This is a waterproof servo's output shaft, turning 220° between stops with 0.226 N m at stall; 100,000 a year. Datum is the underside of its 29-tooth wheel, z up. A 9-tooth, module 0.3 pinion, shifted +0.4, drives it 5.7 mm away over z = 0 to 2.6. Above run a 5 mm bearing bore (z = 4.1 to 5.6, opened to 5.4 mm below that) and an O-ring for a 5 mm shaft up to 6.35. The control arm needs a 21-tooth spline, 4.8 over 4.3 mm, from 6.75 to 9.75, and an M2 screw reaching 3.2 mm in. Below are a free gear of 1.7 mm bore down to z = -2.8, a 1.7 mm bearing from -4.15 to -6.05, and a sensor's press-on socket, 1.64 mm in bore and 1.27 mm across its one flat, from -6.3 to -9.3. Side loads are 104 N above and 42 N below. Fixed stops leave a 250° track at 3.2 to 4.6 mm radius, from z = 2.8 to 4.1. At mid-travel the track's middle and the socket's flat face +x, the pinion lies toward -x, and the arm points to -y, with a spline tooth centred under it.

Teeth, stop, spline and sensor drive must keep their angles, so they are one piece. Metal injection moulding forms them together in 420 stainless steel; a separate wheel pressed onto a turned shaft would add a joint in the load path.

The spindle is 1.67 mm because the free gear and lower bearing run on it. At its root the bending is 42 × 5.1 / 0.457 = about 470 MPa, against a yield near 1,200 MPa once hardened. A 0.2 mm radius eases the corner.

The wheel is shifted -0.4 to suit its pinion. A 30° lug, 1.3 mm high, leaves 220° of travel in the 250° track. Journal and spindle are ground in one holding after hardening, for 0.03 mm of play; a 5.2 mm step beside the lug marks where the upper grinding ends.

The screw hole is blind, 5 mm deep and tapped for 4 mm, so no water passes down the shaft. One flat on the spindle's end lets the sensor go on one way only.

CAD program (build123d, mm):

```python
"""Output gear. Spindle, gear, stop lug, journal and spline in one; the spindle is the second gear's axle and ends in the sensor's tang"""

import math
from build123d import *

PLAY, END_FLOAT = 0.03, 0.05  # running clearance on the diameter, and under each gear
CHAMFER, LEAD_IN = 0.1, 0.3
WALL = 0.9
STAGES = [(0.2, 9, 46, 0.7), (0.2, 10, 47, 0.8), (0.2, 13, 44, 1.2), (0.3, 9, 29, 2.6)]
SHIFT = 0.4  # plus on pinions, minus on wheels
PRESSURE_ANGLE, BACKLASH = 20, 0.04  # the backlash comes off the wheels' teeth
WHEEL_GAP = 0.4  # between wheels that overlap; all end floats together use 0.25 of it
SPINDLE_BORE = 1.7  # of the second gear and of the spindle bush
DECK_Z = 14.6
THRUST_PAD_H = 0.1
DECK_TOP_Z = DECK_Z + WALL
WHEEL_Z = [DECK_TOP_Z + THRUST_PAD_H + END_FLOAT + sum(face + WHEEL_GAP for *_, face in STAGES[:k]) for k in range(4)]
LUG_ANGLE = 30
LUG_INNER_R = 3.3
LUG_R = 4.45
LUG_H = 1.3
BUSH_BORE = 5
STEP_D = 5.2
JOURNAL_D, SPINDLE_D, SPINDLE_ROOT_R = BUSH_BORE - PLAY, SPINDLE_BORE - PLAY, 0.2
SPINDLE_BUSH_L = 1.9
SPINDLE_BUSH_Z = DECK_TOP_Z - THRUST_PAD_H - SPINDLE_BUSH_L
TANG_FLAT, TANG_L = 1.3, 2.4  # one flat, so that the sensor goes on one way only
SPLINE_TEETH, SPLINE_D, SPLINE_ROOT_D, SPLINE_L, SPLINE_TIP_Z = 21, 4.8, 4.3, 3, 29.3  # the 21-tooth micro servo spline
HORN_THREAD, HORN_TAP_DRILL, HORN_TAP_DEPTH, HORN_HOLE_DEPTH = 2, 1.6, 4, 5
HORN_ANGLE = -90  # neutral, square to the case
POT_Z = SPINDLE_BUSH_Z - END_FLOAT
POT_FLOAT = 0.2
UP = (Align.CENTER, Align.CENTER, Align.MIN)
DOWN = (Align.CENTER, Align.CENTER, Align.MAX)


def polar(radius, degrees):
    return radius * math.cos(math.radians(degrees)), radius * math.sin(math.radians(degrees))


def tip_diameter(module, teeth, shift):
    return module * (teeth + 2 + 2 * shift)


def gear_outline(module, teeth, shift):
    """Involute spur teeth, the first centred on +x."""
    angle = math.radians(PRESSURE_ANGLE)
    pitch_r, tip_r = module * teeth / 2, tip_diameter(module, teeth, shift) / 2
    base_r, root_r = pitch_r * math.cos(angle), tip_r - 2.25 * module
    thickness = module * (math.pi / 2 + 2 * shift * math.tan(angle)) - (BACKLASH if shift < 0 else 0)

    def half_tooth(radius):
        slope = math.acos(min(base_r / radius, 1))
        return math.degrees(thickness / (2 * pitch_r) + math.tan(angle) - angle - math.tan(slope) + slope)

    start_r = max(base_r, root_r)
    flank = (start_r, (2 * start_r + tip_r) / 3, tip_r)
    pitch = 360 / teeth
    edges = []
    for k in range(teeth):
        at = k * pitch
        for side in (-1, 1):
            edges.append(Edge.make_three_point_arc(*(polar(r, at + side * half_tooth(r)) for r in flank)))
            if root_r < base_r:
                edges.append(Edge.make_line(*(polar(r, at + side * half_tooth(r)) for r in (root_r, base_r))))
        edges.append(Edge.make_three_point_arc(*(polar(tip_r, at + side * half_tooth(tip_r)) for side in (-1, 0, 1))))
        gap = pitch / 2 - half_tooth(root_r)
        edges.append(Edge.make_three_point_arc(*(polar(root_r, at + pitch / 2 + side * gap) for side in (-1, 0, 1))))
    return Face(Wire.combine(edges)[0])


def spline_outline(clearance=0):
    """The serrations that horn and output gear share."""
    pitch = 360 / SPLINE_TEETH
    tip_r, root_r = (SPLINE_D + clearance) / 2, (SPLINE_ROOT_D + clearance) / 2
    tooth = [(root_r, -0.4), (tip_r, -0.1), (tip_r, 0.1), (root_r, 0.4)]
    return Face(Wire.make_polygon([polar(r, (k + part) * pitch) for k in range(SPLINE_TEETH) for r, part in tooth]))


def sector(inner_r, outer_r, angle):
    """Part of a ring, centred on +x."""
    with BuildSketch() as outline:
        with BuildLine():
            outer = CenterArc((0, 0), outer_r, -angle / 2, angle)
            inner = CenterArc((0, 0), inner_r, -angle / 2, angle)
            Line(inner @ 0, outer @ 0)
            Line(inner @ 1, outer @ 1)
        make_face()
    return outline.sketch.face()


def level(z):
    return Plane.XY.offset(z)


def circles_at(part, z, radius):
    """The round edges of one radius at one height."""
    return [e for e in part.edges().filter_by(GeomType.CIRCLE) if abs(e.center().Z - z) < 1e-3 and abs(e.radius - radius) < 0.06]


def break_tips(tip_r, z, size):
    """Chamfers the upper ends of a ring of teeth, so that they slide into mesh."""
    with BuildPart() as ring:
        with BuildSketch(Plane.XZ):
            Polygon((tip_r - size, z), (tip_r + CHAMFER, z - size - CHAMFER), (tip_r + CHAMFER, z), align=None)
        revolve(axis=Axis.Z)
    return ring.part


stock = 0
tapped = True

module, _, teeth, face = STAGES[3]
tip, neck, tang = SPLINE_TIP_Z - WHEEL_Z[3], SPLINE_TIP_Z - SPLINE_L - WHEEL_Z[3], POT_Z - POT_FLOAT / 2 - WHEEL_Z[3]
outline, spline, lug = gear_outline(module, teeth, -SHIFT), spline_outline(), sector(LUG_INNER_R, LUG_R, LUG_ANGLE)
tips = break_tips(SPLINE_D / 2, tip, 2 * CHAMFER)
with BuildPart() as gear:
    extrude(outline, amount=face, dir=(0, 0, 1))
    with BuildSketch(level(face)):
        add(lug)
        Circle(STEP_D / 2)
    extrude(amount=LUG_H)
    # the journal's end tapers, to lead it into bush and O-ring
    with Locations((0, 0, face)):
        Cylinder(JOURNAL_D / 2 + stock, neck - LEAD_IN - face, align=UP)
    with Locations((0, 0, neck)):
        Cone(JOURNAL_D / 2 + stock, SPLINE_D / 2 + PLAY / 2, LEAD_IN, align=DOWN)
    with BuildSketch(level(tip)):
        add(spline, rotation=HORN_ANGLE)
    extrude(amount=-SPLINE_L)
    add(tips, mode=Mode.SUBTRACT)
    Cylinder(SPINDLE_D / 2 + stock, TANG_L - tang, align=DOWN)
    fillet(circles_at(gear.part, 0, SPINDLE_D / 2 + stock), SPINDLE_ROOT_R)
    chamfer(gear.edges().group_by(Axis.Z)[0], LEAD_IN + stock)
    with BuildSketch(Plane.XZ):
        flat_x, end = TANG_FLAT - SPINDLE_D / 2, tang - TANG_L
        Polygon((SPINDLE_D, tang), (flat_x, tang), (flat_x, end + LEAD_IN), (flat_x - LEAD_IN / 2, end), (SPINDLE_D, end), align=None)
    extrude(amount=SPINDLE_D, both=True, mode=Mode.SUBTRACT)
    # the screw hole is blind, so that no water passes down the shaft
    with Locations((0, 0, tip)):
        Hole(HORN_TAP_DRILL / 2, HORN_HOLE_DEPTH)
        if tapped:
            Hole(HORN_THREAD / 2, HORN_TAP_DEPTH)

result = gear.part
```
